This part reaches from a lift carriage to the energy chain that feeds it, and carries fittings between them. Datum: x from the column's back face, across the column (x = 0 to 200) and on toward the chain, y up from the head's axis, in mm.
- Carriage: M8 threads at (278, ±120) and (385, ±55).
- Chain: an 8 mm seat plate is welded on at x = 1,230, from y = -30 to 170.
- Strip rollers on M10 screws at (1,176, 47) and (640, ±50).
- Junction box, M6, at (830, 150) and (830, 320). Air regulator, M6, at (975, 125) and (1,045, 125).
- A cable tray, 780 long, runs from (1,160, -285) toward the column, falling 8 degrees.
- A box section, 60 wide, is welded behind along y = 0 and takes sideways bending.
- Stop buffers pass up to x = 250.
- Load: 300 N downward at x = 1,270.
- 25 a year.

Everything here lies in one plane, so one flat plate can hold it all. Laser cutting places every hole in a single step, with no folding or machining.

The fittings set the outline, not strength. At x = 400 the plate is about 560 mm deep, and 300 N x 870 mm gives only 1.2 MPa in 4 mm. That thickness is chosen for welding and handling; sideways the box section does the work. The plate weighs about 18 kg in S235, and the lift has to carry it.

It starts at x = 256, 6 mm clear of the buffers. The lower edge slopes at 8 degrees, so the tray lies along it. The upper edge rises round the junction box and drops to the chain's seat, which removes metal that holds nothing. Holes are 9, 11 and 6.6 mm for M8, M10 and M6, and most corners are rounded.

The part in build123d (millimetres):

```python
"""Rear bracket."""

import math
from build123d import *

UP = (0, 0, 1)
RIGHT = (1, 0, 0)
BACK = (0, 1, 0)
HIGH = (Align.CENTER, Align.CENTER, Align.MAX)
CLEAR = {3: 3.4, 4: 4.5, 5: 5.5, 6: 6.6, 8: 9, 10: 11, 12: 13.5, 16: 17.5}
COLUMN = (120, 200, 8)
COLUMN_V = -990
LIFT_POSE = 900
BRACKET_T, BRACKET_BOLTS = 4, [(a, side * b) for a, b in ((278, 120), (385, 55)) for side in (-1, 1)]  # the rear bracket reaches from the carriage to the energy chain
BRACKET_FRONT = [(1100, 170, 40), (1000, 290, 60), (905, 350, 60), (730, 330, 60), (420, 160, 60), (256, 160, 10), (256, -160, 40), (340, -410, 30), (1190, -290, 30)]
ENTRY_ROLLERS = (640, 50)
CARRIAGE_BOX_AT, REGULATOR, REGULATOR_AT = (830, 235), (50, 50, 60), (1010, 125)
ARCH_V = -2380
ARCH_RADIUS = 220
ARCH_ENDS_W = (1345, 1100)
LINK = (150, 64, 124)
CHAIN_SEAT, CHAIN_SEAT_SPAN = (130, 8), (30, 230)  # from the chain's end pin
JUNCTION_BOX = (130, 150, 70)
STRIP_RADIUS = 47


def sin(angle):
    return math.sin(math.radians(angle))


def tan(angle):
    return math.tan(math.radians(angle))


def at(point, normal=UP, across=None):
    """A place whose z is the normal and whose x lies across it."""
    return Location(Plane(Vector(point), x_dir=across or (BACK if abs(normal[0]) > 0.9 else RIGHT), z_dir=normal))


def level(points, z):
    return [(x, y, z) for x, y in points]


def outline(corners):
    """A face through corners (x, y), each rounded if it has a radius as well."""
    turns = []
    for k, corner in enumerate(corners):
        p, r = Vector(corner[:2]), corner[2] if len(corner) > 2 else 0
        a, b = ((Vector(corners[j % len(corners)][:2]) - p).normalized() for j in (k - 1, k + 1))
        half = a.get_angle(b) / 2
        turns.append((p + a * r / tan(half), p + (a + b).normalized() * (r / sin(half) - r), p + b * r / tan(half)) if r else (p,))
    edges = []
    for turn, following in zip(turns, turns[1:] + turns[:1]):
        edges += [Edge.make_three_point_arc(*turn)] if len(turn) > 1 else []
        edges.append(Edge.make_line(turn[-1], following[0]))
    return Face(Wire(edges))


def prism(corners, height, plane=Plane.XY, mode=Mode.ADD):
    extrude(plane * outline(corners), amount=height, dir=plane.z_dir, mode=mode)


def holes(d, points, depth, normal=UP):
    """Holes that go in at the points, against the normal. At a metric size they are tapped right through."""
    with Locations(*[at(p, normal) for p in points]):
        Cylinder(d / 2, depth, align=HIGH, mode=Mode.SUBTRACT)


def both_sides(*sizes):
    return [side * size for size in sizes for side in (-1, 1)]


def lug_screws(box):
    """The two screws of a bought box with a lug at each end."""
    return [(0, side * (box[1] / 2 + 10)) for side in (-1, 1)]


COLUMN_BACK = COLUMN_V + COLUMN[1] / 2
ARCH_END = (COLUMN_BACK - ARCH_V - ARCH_RADIUS, ARCH_ENDS_W[1] - LIFT_POSE)  # the chain's last pin
BRACKET_END = ARCH_END[0] - LINK[1] / 2 - CHAIN_SEAT[1]
ENTRY_SPOTS = [(ARCH_END[0] - 2 * STRIP_RADIUS, STRIP_RADIUS), *[(ENTRY_ROLLERS[0], b) for b in both_sides(ENTRY_ROLLERS[1])]]
CARRIAGE_BOX, REGULATOR_PLACE = Pos(*CARRIAGE_BOX_AT, 0), at((*REGULATOR_AT, 0), UP, BACK)


def fitting_screws():
    return plan(CARRIAGE_BOX, lug_screws(JUNCTION_BOX)) + plan(REGULATOR_PLACE, lug_screws(REGULATOR))


def plan(place, points):
    return [tuple((place * Pos(x, y, 0)).position)[:2] for x, y in points]


t = BRACKET_T
with BuildPart() as bracket:
    prism([*[(BRACKET_END, ARCH_END[1] - s) for s in CHAIN_SEAT_SPAN[::-1]], *BRACKET_FRONT], t)
    for m, spots in ((8, BRACKET_BOLTS), (10, ENTRY_SPOTS), (6, fitting_screws())):
        holes(CLEAR[m], level(spots, t), t)

result = bracket.part
```
